An electric linear actuator needs a housing in which its piston slides 305 mm without turning. Measured from the lower end, a drive case closes it at 0 and a rod guide at 489 mm; each enters by 20 mm with an octagonal spigot, 69.9 mm across the main flats and 74 mm across the diagonal ones, and is held by four M8 screws on a 64 mm square. The piston's plastic guide is 69.8 mm across its flats and brings up to 40 N m. At the end of travel a buffer pulls on the housing with about 22 kN. On the side away from the motor, M12 x 1 switches sit at 55 and 441 mm and an M6 grease nipple at 99 mm. The motor leaves 58 mm from the axis. Thirty are needed a year.

One piece has to guide, hold torque and carry the end stop's pull. A round tube would need a separate key, while an octagonal bore does it with its flats: 40 N m becomes at least 600 N on each of the four main ones.

I take drawn cylinder profile in 6063-T6, 70 mm across the bore's flats and 80 mm outside. Thirty a year would not pay for boring such a shape from solid. The diagonal sides are 15 mm thick, against 5 mm at the flats, which puts metal round the M8 threads at both ends. The section of about 1980 mm² sees only 11 MPa from 22 kN.

The profile is sawn to 489 mm, then drilled and tapped in a jig. The two switch threads and the nipple's thread go through one flat. Hard anodising gives the plastic guide a hard surface to run on.

CAD program (build123d, mm):

```python
"""Barrel. Seamless cylinder profile, drawn to size and hard anodised; its flats keep the piston from turning."""

import math
from collections import namedtuple
from functools import cache
from build123d import *

Drilled = namedtuple("Drilled", "at along d depth tap tap_depth pitch sink reamed", defaults=(0, 0, 0, 0, False))


def sin(degrees):
    return math.sin(math.radians(degrees))


def cos(degrees):
    return math.cos(math.radians(degrees))


def polar(radius, angle, across=0, z=0):
    """The point at that radius and angle, moved across counter-clockwise."""
    return Vector(radius * cos(angle) - across * sin(angle), radius * sin(angle) + across * cos(angle), z)


def grid(xs, ys):
    return [(x, y) for x in xs for y in ys]


def both(size):
    return (-size, size)


X = Vector(1, 0, 0)
Z = Vector(0, 0, 1)
PITCH = {3: 0.5, 4: 0.7, 5: 0.8, 6: 1, 8: 1.25, 10: 1.5, 12: 1.75, 16: 2, 20: 2.5}
TAP_DRILL = {3: 2.5, 4: 3.3, 5: 4.2, 6: 5, 8: 6.8, 10: 8.5, 12: 10.2, 16: 14}
STROKE = 305
LEG_THROAT, LEG_FOOT = 43, 20
LID_Z, LID_T = LEG_THROAT + LEG_FOOT, 10
CASE_Z = LID_Z + LID_T
CASE_H = 51
BOSS_H = 20
MOTOR_Z = CASE_Z + CASE_H
CAP_GAP = 1  # between the end of the drive case's spigot and the cap that clamps the drive screw's bearings in it
SHOULDER_Z = MOTOR_Z + BOSS_H + CAP_GAP
CAP_T = 6
BARREL = (80, 106)
BARREL_BORE = (70, 76)
BARREL_WALL, BARREL_SCREWS = (BARREL[0] - BARREL_BORE[0]) / 2, grid(both(32), both(32))
BUFFER = (43, 64, 30)
OVERRUN = 3
STRIKER_Z = SHOULDER_Z + CAP_T + BUFFER[2] + OVERRUN
STRIKER_T = 5
NUT_FLANGE_T = 12
PISTON_Z = STRIKER_Z + STRIKER_T + NUT_FLANGE_T
PISTON_CROWN = 54
GREASE_Z = 22
GLAND_Z = PISTON_Z + PISTON_CROWN + BUFFER[2] + STROKE + OVERRUN
GLAND_SPIGOT = 20
BARREL_L = GLAND_Z + GLAND_SPIGOT - MOTOR_Z
SWITCH_D, SWITCH_LEAD = 12, 3.5  # a switch trips while the edge that it sees is still so far short of its axis
SWITCH_Z = (STRIKER_Z - OVERRUN / 2 - SWITCH_LEAD, PISTON_Z + PISTON_CROWN + STROKE + OVERRUN / 2 + SWITCH_LEAD)


def frame(at, z, x=None):
    return Plane(at, x_dir=x, z_dir=z).location


def tapped(at, along, m, deep):
    """A blind thread, drilled three pitches deeper."""
    return Drilled(Vector(at), Vector(along), TAP_DRILL[m], deep + 3 * PITCH[m], m, deep, PITCH[m])


def tapped_through(at, along, m, thick):
    return tapped(at, along, m, thick + 2 * PITCH[m])


@cache
def drill_body(d, depth, tap, tap_depth, pitch, sink):
    mouth, point = (tap or d) / 2, 0.3 * d
    side = [(sink / 2, 0), (mouth, sink / 2 - mouth)] if sink else [(mouth, 0)]
    side += [(mouth, tap_depth), (d / 2, tap_depth)] if tap else []
    outline = [(0, 0), *side, (d / 2, depth), (0, depth + point)]
    return Solid.revolve(Face(Wire.make_polygon([(r, 0, z) for r, z in outline])), 360, Axis.Z)


def drill(holes):
    """Cuts a table of holes in the piece that is being built."""
    if holes:
        add([drill_body(*h[2:8]).moved(frame(h.at, h.along) * Rot(0, 0, 40)) for h in holes], mode=Mode.SUBTRACT)


def octagon_corners(size, z=0):
    flats, diagonal = size
    return [polar(flats / 2, a, s, z) for a in (0, 90, 180, 270) for s in both(diagonal * cos(45) - flats / 2)]


def octagon(size, z=0):
    return Wire.make_polygon(octagon_corners(size, z))


def prism(size, z0, z1, mode=Mode.ADD):
    extrude(Face(octagon(size, z0)), z1 - z0, dir=Z, mode=mode)


NIPPLE_Z = PISTON_Z + GREASE_Z
BARREL_HOLES = [tapped((x, y, z), way, 8, 22) for z, way in ((0, Z), (BARREL_L, -Z)) for x, y in BARREL_SCREWS]
BARREL_HOLES += [Drilled(Vector(-BARREL[0] / 2, 0, z - MOTOR_Z), X, SWITCH_D - 1, BARREL_WALL + 6, SWITCH_D, BARREL_WALL + 3, 1) for z in SWITCH_Z]
BARREL_HOLES += [tapped_through((-BARREL[0] / 2, 0, NIPPLE_Z - MOTOR_Z), X, 6, BARREL_WALL)]

with BuildPart() as barrel:
    prism(BARREL, 0, BARREL_L)
    prism(BARREL_BORE, 0, BARREL_L, Mode.SUBTRACT)
    drill(BARREL_HOLES)

result = barrel.part
```
